- Slides to and fro in a toy spider robot and makes eight legs beat, neighbours in opposite directions. Volume: 60,000 a year.
- Datum: x forward, y left, z above the floor, at mid stroke.
- Stroke ±4.2 mm along x at 163 a minute, without lubrication.
- Leg pivots: x = 23, 10, −3, −16; y = ±29.5; z = 27. Each leg has a round nose, radius 1.6, 5 mm inboard and 2.4 above its pivot with the leg level. Pressing it down lifts the foot. Wanted swing: 16°, centred 4.5° up. Weight returns the leg with 0.3 N at the nose.
- Guide walls: y = ±20.4 to ±21.9, top z = 31.7. They rise to 33.55 at x = −3 to 2.8 and 21.4 to 30.5.
- A fixed cover lies above. Its two rails are at z = 33.55, x = −5.5 to 32.2 and y = ±17.2 to ±26. Between them it starts at z = 36.3, and is open from y = −3.8 to 17.2 behind x = 7.5. A fixed rib over each side of the frame's tail, at x = −12, is also at z = 33.55.
- Fixed posts pass through the plate's level: the cover's pegs, 4.1 mm thick, at x = 0.5 and 28.7, y = ±19.7, two of 7.8 mm at (17.3, ±7), and three of 4.4 mm at (25, ±5.4) and (−13.5, 0).
- Leg bearings start at y = ±26.4.
- Drive rod: 3.2 mm eye at (−0.8, z 44.5), between y = 0.5 and 3.1. It pulls with 13 N when stalled at mid stroke.

Dry sliding on guides, cover and eight noses calls for acetal. Moulding puts both rails, all ramps and the rod's pin in one piece.

For 16° of swing a nose 5 mm from its pivot must move about 1.4 mm. Over an 8 mm stroke that is a 10° ramp. Each ramp is 10.4 mm long, so the nose stays on it at both ends. Neighbouring ramps slope opposite ways, and the climbing legs are balanced by the falling ones.

The plate is 1.5 mm thick, with 0.05 mm under the cover that the legs press it against and 0.3 mm over the guides. It has 0.25 mm beside the guides' shoulders. The rails end at y = ±25.5, clear of the leg bearings.

A bracket 7 mm long and about 2.4 thick carries the 3 mm pin. At a stall in mid stroke it sees 13 × 11 / 20 = 7 MPa. The plate is stressed more. The load passes through two necks between cross bar and wings, each 5.8 mm wide and 1.5 thick. Each bends with up to 13 × 11.8 / 2 = 77 N mm, which gives 77 / 2.2 = 35 MPa. Acetal yields at about 65. But a crank moves the rod, and the same torque pulls harder toward the ends of the stroke: 20° from dead centre, 13 / sin 20° = 38 N. Each neck then bends with up to 38 × 11.8 / 2 = 224 N mm, or 102 MPa, so a frame that is held fast can bend for good. The bar's raised middle must run on over the wings, 1 mm high from y = ±11.4 to ±15.8. That makes 4.4 mm of each neck 2.5 thick, which gives 224 / 4.6 = 49 MPa. A window under the pin lets mould steel rise to form its underside, which saves a slide.

CAD program (FreeCAD, mm):

```python
"""Cam frame."""

import math
import FreeCAD as App
import Part
from FreeCAD import Vector

DRAFT = 1
PLAY = 0.25  # running clearance between mouldings
SEAM = 27  # height of the leg pivots
LEGS = [(23, 0.58, 0.9), (10, 0.14, 1), (-3, -0.15, 1), (-16, -0.57, 0.95)]  # x of the root, rake, reach
TAB_BALL = (-5, 2.4, 1.6)
LEG_MID = 4.5
THROW = 4
STROKE_ROOM = THROW + 0.4
FRAME_X, FRAME_Y, FRAME_Z = (-22, 29), (17.2, 26), (32, 33.5)
RAIL_Y, RAMP, RAMP_HALF = 23.3, 10, 5.2  # inner face of the cam rail; angle and half length of each ramp
RAIL_EDGE = 25.5  # its outer face, which clears the leg bearings with the frame askew in its guides
CROSS_BAR, WING_X, WING_Y = (-5, 8), (7.2, 17), 11.4  # the bar joins the rails by two wings
GUIDE_Y = (20.4, 21.9)
WRIST = (-0.8, 44.5)  # x, z of the pin for the rod
WRIST_D = 3
WRIST_END = -4.5
COVER_PEGS = (0.5, 28.7)
SHOULDER = 3.5  # the guide rises to the cover so far behind its rear peg
ROD_FACE = (-3.1, -0.5)


def slope(degrees):
    return math.tan(math.radians(degrees))


def both_sides(half):
    """A whole outline from its left half, front to rear."""
    return half + [(x, -y, r) for x, y, r in reversed(half) if y]


def rectangle(x0, x1, y0, y1, r=0):
    return [(x0, y0, r), (x1, y0, r), (x1, y1, r), (x0, y1, r)]


def closed(arcs):
    """A wire from arcs (start, middle, end), or sharp corners, joined by straight lines."""
    edges = []
    for this, following in zip(arcs, arcs[1:] + arcs[:1]):
        if len(this) == 3:
            edges.append(Part.Arc(*this).toShape())
        edges.append(Part.LineSegment(this[-1], following[0]).toShape())
    return Part.Wire(edges)


def rounded(corners, z, inset=0):
    """A polygon with rounded corners at height z, moved inward by inset."""
    points, arcs = [Vector(x, y, z) for x, y, _ in corners], []
    for k, (_, _, r) in enumerate(corners):
        into = (points[k] - points[k - 1]).normalize()
        out = (points[(k + 1) % len(points)] - points[k]).normalize()
        turn = math.atan2(into.cross(out).z, into.dot(out))
        inward = Vector(0, 0, 1).cross(into + out).normalize()
        corner = points[k] + inward * (inset / math.cos(turn / 2))
        if not r:
            arcs.append([corner])
            continue
        r = max(r - inset * math.copysign(1, turn), 0.2)
        reach, rise = r * abs(math.tan(turn / 2)), r / math.cos(turn / 2) - r
        arcs.append([corner - into * reach, corner + inward * math.copysign(rise, turn), corner + out * reach])
    return closed(arcs)


def drafted(corners, z0, z1, draft=DRAFT):
    """A prism of that outline at z0, narrowing toward z1 by its draft."""
    return Part.makeLoft([rounded(corners, z0), rounded(corners, z1, abs(z1 - z0) * slope(draft))], True, True)


def rail_height():
    """Underside of the cam rail over a leg at mid stroke."""
    u, w, r = TAB_BALL
    return SEAM + u * math.sin(math.radians(LEG_MID)) + w * math.cos(math.radians(LEG_MID)) + r / math.cos(math.radians(RAMP))


def wrist_window():
    """Room for the steel that rises through the cam frame to form the underside of the wrist pin"""
    return drafted(rectangle(WRIST[0] - 1.8, WRIST[0] + 1.8, -ROD_FACE[1] - PLAY - 0.3, 0.5 - WRIST_END), FRAME_Z[0], WRIST[1], 0.5)


def make_cam_frame():
    """Two rails that slide between the base's guides and the frame cover; the ramps under them work the legs in turn."""
    (x0, x1), (y0, y1), (z0, z1), (a, b) = FRAME_X, (FRAME_Y[0], RAIL_EDGE), FRAME_Z, CROSS_BAR
    ramps = [(x + end * RAMP_HALF, rail_height() + (-1) ** k * end * RAMP_HALF * slope(RAMP))
             for k, (x, _, _) in reversed(list(enumerate(LEGS))) for end in (-1, 1)]
    edge, heel, face = GUIDE_Y[1] + PLAY, COVER_PEGS[0] - SHOULDER - STROKE_ROOM, ROD_FACE[1] + PLAY
    plate = [(b, WING_Y, 1), (WING_X[1], WING_Y, 1), (WING_X[1], edge, 0.3), (x1, edge, 0), (x1, y1, 0), (x0, y1, 0), (x0, GUIDE_Y[0], 0.5),
             (heel, GUIDE_Y[0], 0.5), (heel, edge, 0.3), (WING_X[0], edge, 0.3), (WING_X[0], y0, 0.5), (a, y0, 1)]

    profile = [(x0 - 1, ramps[0][1]), *ramps, (x1 + 1, ramps[-1][1]), (x1 + 1, z1), (x0 - 1, z1), (x0 - 1, ramps[0][1])]
    above_ramps = Part.Face(Part.makePolygon([Vector(x, 0, z) for x, z in profile])).extrude(Vector(0, 30, 0))
    rail = drafted(rectangle(x0, x1, RAIL_Y, y1), z0, SEAM).common(above_ramps)

    part = Part.Face(rounded(both_sides(plate), z0)).extrude(Vector(0, 0, z1 - z0))
    part = part.multiFuse([rail, rail.mirror(Vector(0, 0, 0), Vector(0, 1, 0))])
    part = part.fuse(drafted(rectangle(a + 0.3, b - 0.3, 1.4 - y0, y0 - 1.4), z1, z1 + 1, 30))
    part = part.fuse(drafted(rectangle(WRIST[0] - 3.5, WRIST[0] + 3.5, -face - 2.6, -face + 0.1, 0.5), z1, WRIST[1] + 3.2, 0.6))
    part = part.cut(wrist_window())

    root, tip, along = -face - 1, -WRIST_END - 0.3, Vector(0, 1, 0)
    pin = Part.makeCylinder(WRIST_D / 2, tip - root, Vector(WRIST[0], root, WRIST[1]), along)
    pin_end = Part.makeCone(WRIST_D / 2, WRIST_D / 2 - 0.3, 0.3, Vector(WRIST[0], tip, WRIST[1]), along)
    return part.fuse(pin.fuse(pin_end)).removeSplitter()


result = make_cam_frame()
Part.show(result)
```
